- Side and heel of the right foot support on a children's leg trainer. It hangs the foot from a pedal pin on the inner side of the leg.
- Datum: pin axis at this piece's inner-leg skin; x toward the toe, y up, z outward across the foot.
- Pin: 11.8 mm spigot at 0, 0, welded. The housing of its bearing turns 1 mm off the skin and sweeps past the calf hinge.
- Sole plate: 3 mm thick, underside at y −66, x −99 to 118, z 3 to 98, heel corners of 25 mm radius; welded.
- A 5 mm stiffener, 26.5 mm wide at its waist, is welded on and ties pin to sole.
- Calf hinge: countersunk M4 screw from the skin side at x −35, y 16. Two stop pins with 4.9 mm spigots at x −55.7 and −14.3, y −1.
- Peak load: 514 N on the sole, 50 mm out from the skin.
- The foot is strapped in and the toe end stays open. Knocks, disinfectant.
- 600 a year.

One strip of 3 mm S355 makes both the tall inner wall and the heel. It is laser cut flat and bent through two quarter turns of 28 mm outside radius, which follow the sole's heel corners. That saves a welded seam behind the child's heel.

The load's moment is 514 N x 50 mm = 25.7 N m. Wall and stiffener together are 8 mm thick over 26.5 mm, or 283 mm³, which gives 91 MPa.

The wall rises to y 38, so that it surrounds the pin and the calf hinge, and sweeps down to the toe in a 104 mm radius. Round the heel it drops to y 15. On the outer side it slopes down and ends at x −42, so the forefoot is open to that side.

The holes place pin and stop pins for welding. The hinge screw is countersunk from the skin, where nothing may stand proud. Blue powder coat goes on after welding.

The part in build123d (millimetres):

```python
"""Shell wall right."""

import math
from build123d import *

CLEARANCE = {3: 3.4, 4: 4.5, 5: 5.5, 6: 6.6, 8: 9}
COUNTERSINK = {3: 6.8, 4: 9}
SHELL_W = 101
WALL_T = 3
TOE, HEEL, SOLE, WALL_TOP, HEEL_TOP, HEEL_R, WALL_SHOULDER, RIM_END = 118, -102, -66, 38, 15, 28, -50, -42
PIN_SPIGOT = 12
CALF_PIVOT = (-35, 16)
CALF_SWING = 24
HOLDER = (18, 11, 2)
SWING_STOP_ALONG = 24
SWING_STOP_D = 6
sin, cos, tan = (lambda a, f=f: f(math.radians(a)) for f in (math.sin, math.cos, math.tan))


def at(origin, z=(0, 0, 1), x=None):
    """A place with its z, and if need be its x, along the given ways."""
    return Plane(origin, x_dir=x, z_dir=z).location


def turns(corners):
    """For each inner corner (x, y, radius) of a line: the angle it turns to the left, and where its arc starts and ends."""
    found = []
    for before, (x, y, radius), after in zip(corners, corners[1:], corners[2:]):
        corner = Vector(x, y)
        way_in, way_out = (corner - Vector(*before[:2])).normalized(), (Vector(*after[:2]) - corner).normalized()
        angle = math.degrees(math.atan2(way_in.cross(way_out).Z, way_in.dot(way_out)))
        back = radius * tan(abs(angle) / 2)
        found.append((angle, corner - way_in * back, corner + way_out * back, way_in, way_out))
    return found


def band(corners, thickness, plane=Plane.XY):
    """Section of a bent strip from its centre line."""
    bends = turns(corners)
    with BuildSketch(plane) as section:
        with BuildLine():
            rims = []
            for side in (thickness / 2, -thickness / 2):
                left = lambda way: Vector(-way.Y, way.X) * side
                first = point = Vector(*corners[0][:2]) + left(bends[0][3])
                for _, start, end, way_in, way_out in bends:
                    Line(point, start + left(way_in))
                    TangentArc(start + left(way_in), point := end + left(way_out), tangent=way_in)
                Line(point, last := Vector(*corners[-1][:2]) + left(bends[-1][4]))
                rims.append((first, last))
            for one, other in zip(*rims):
                Line(one, other)
        make_face()
    return section.sketch


def outline(corners, plane=Plane.XY):
    """A closed sketch through corners (x, y, radius)."""
    with BuildSketch(plane) as shape:
        Polygon(*[c[:2] for c in corners], align=None)
        for x, y, radius in corners:
            if radius:
                fillet(shape.vertices().sort_by_distance((x, y))[0], radius)
    return shape.sketch


HEEL_START = HEEL + HEEL_R
SWING_STOP_ASIDE = (HOLDER[0] + SWING_STOP_D) / 2
SWING_STOPS = [(CALF_PIVOT[0] + s * (SWING_STOP_ALONG * sin(CALF_SWING) + SWING_STOP_ASIDE * cos(CALF_SWING)),
                CALF_PIVOT[1] - SWING_STOP_ALONG * cos(CALF_SWING) + SWING_STOP_ASIDE * sin(CALF_SWING)) for s in (-1, 1)]


def wall_side(bottom, plane=Plane.XY):
    """The tall inner wall ahead of the heel."""
    sweep_r = WALL_TOP - SOLE
    with BuildSketch(plane) as wall:
        with Locations((TOE - sweep_r, SOLE)):
            Circle(sweep_r)
        add(outline([(HEEL_START, SOLE, 0), (TOE - sweep_r, SOLE, 0), (TOE - sweep_r, WALL_TOP, 0), (WALL_SHOULDER, WALL_TOP, 20), (HEEL_START, HEEL_TOP, 0)]))
        with Locations((HEEL_START, bottom)):
            Rectangle(TOE - HEEL_START, 2 * sweep_r, align=Align.MIN, mode=Mode.INTERSECT)
    return wall.sketch


def heel_line(inset, end, start=None):
    """Centre line of a strip round the heel, that far inside the shell's skin, seen from below; it leaves the tall wall at start."""
    start = start or inset
    return [(HEEL_START + 1, start, 0), (HEEL + inset, start, HEEL_R - inset), (HEEL + inset, SHELL_W - inset, HEEL_R - inset), (end, SHELL_W - inset, 0)]


RIM_TOP = [(HEEL_START + 4, HEEL_TOP), (RIM_END, SOLE + 10)]
SWING_STOP_SPIGOT = 5
side = 1

with BuildPart() as wall:
    extrude(wall_side(SOLE), WALL_T)
    extrude(band(heel_line(WALL_T / 2, RIM_END), WALL_T, Plane.XZ.offset(-SOLE)), HEEL_TOP - SOLE, dir=(0, 1, 0))
    with BuildSketch(Plane.XY.offset(SHELL_W)):
        Polygon(*RIM_TOP, (RIM_END, HEEL_TOP), align=None)
    extrude(amount=2 * WALL_T, both=True, mode=Mode.SUBTRACT)
    for places, diameter in (([(0, 0)], PIN_SPIGOT), (SWING_STOPS, SWING_STOP_SPIGOT)):
        with Locations(*places):
            Hole(diameter / 2, 2 * WALL_T)
    with Locations(at(CALF_PIVOT, (0, 0, -1))):
        CounterSinkHole(CLEARANCE[4] / 2, COUNTERSINK[4] / 2, 2 * WALL_T, 90)
    if side < 0:
        mirror(about=Plane.XY, mode=Mode.REPLACE)

result = wall.part
```
